- Softens the outside of a sprung steel bumper where it meets a shin.
- The bumper is a band 65 high and 1.2 thick. Its outer face follows a radius of 341 through 196° round the front, then runs straight for 243 at each end.
- Screw heads 9.5 across stand on the band's mid-height near both ends and must stay reachable.
- The band bends by up to 300 mm in a collision and has to spring back. Whatever is put on it must hardly stiffen it.
- Both the upper and the lower edge of the band need covering.
- Warehouse air, scuffing and daylight. One piece for each edge, 300 a year.

The screw heads limit the height. Each strip is 23 high and lies flush with one edge of the band, which leaves 19 open in the middle for the 9.5 screw heads.

EPDM stands up to daylight and ageing. At 5 thick it puts a soft face in front of the steel, yet with a modulus near 5 N/mm² the pair adds under 1% to the band's bending stiffness. Each strip is cut from flat sheet, about 1.63 m long, laid round a form and glued on. Bending it to this radius strains it by only 2.5 / 344 = 0.7%, so it has little wish to peel.

The strip follows the whole curve and both straight legs, and stops 15 short of the band's ends.

CAD program (FreeCAD, mm):

```python
"""Bumper strip."""

import math
import FreeCAD as App
import Part
from FreeCAD import Vector

SIDES = (-1, 1)  # left, right


def sin(degrees):
    return math.sin(math.radians(degrees))


def cos(degrees):
    return math.cos(math.radians(degrees))


BUMPER_R = 340
BUMPER_TOE = 8
BAND_T, STRIP_H, STRIP_T = 1.2, 23, 5
FLAP_PIN = (-670, 285)
FLAP_OFFSET = 18
BUMPER_X = FLAP_PIN[0] - (BUMPER_R - FLAP_OFFSET - FLAP_PIN[1] * cos(BUMPER_TOE)) / sin(BUMPER_TOE)
BUMPER_LEG = (FLAP_PIN[0] - BUMPER_X) * cos(BUMPER_TOE) - FLAP_PIN[1] * sin(BUMPER_TOE)


def hoop(radius, t, height, leg):
    """A strip round the bumper's centre, with two straight legs that toe in."""
    out, back = Vector(sin(BUMPER_TOE), cos(BUMPER_TOE), 0), Vector(cos(BUMPER_TOE), -sin(BUMPER_TOE), 0)
    end = [out * radius, out * radius + back * leg, out * (radius + t) + back * leg, out * (radius + t)]
    edges = []
    for s, r in zip(SIDES, (radius, radius + t)):
        start, stop = Vector(out.x * r, -s * out.y * r, 0), Vector(out.x * r, s * out.y * r, 0)
        edges.append(Part.Arc(start, Vector(-r, 0, 0), stop).toShape())
        edges += Part.makePolygon([Vector(p.x, s * p.y, 0) for p in end[::-s]]).Edges
    plan = Part.Face(Part.Wire(edges))
    return plan.translated(Vector(0, 0, -height / 2)).extrude(Vector(0, 0, height))


result = hoop(BUMPER_R + BAND_T, STRIP_T, STRIP_H, BUMPER_LEG - 15)
Part.show(result)
```
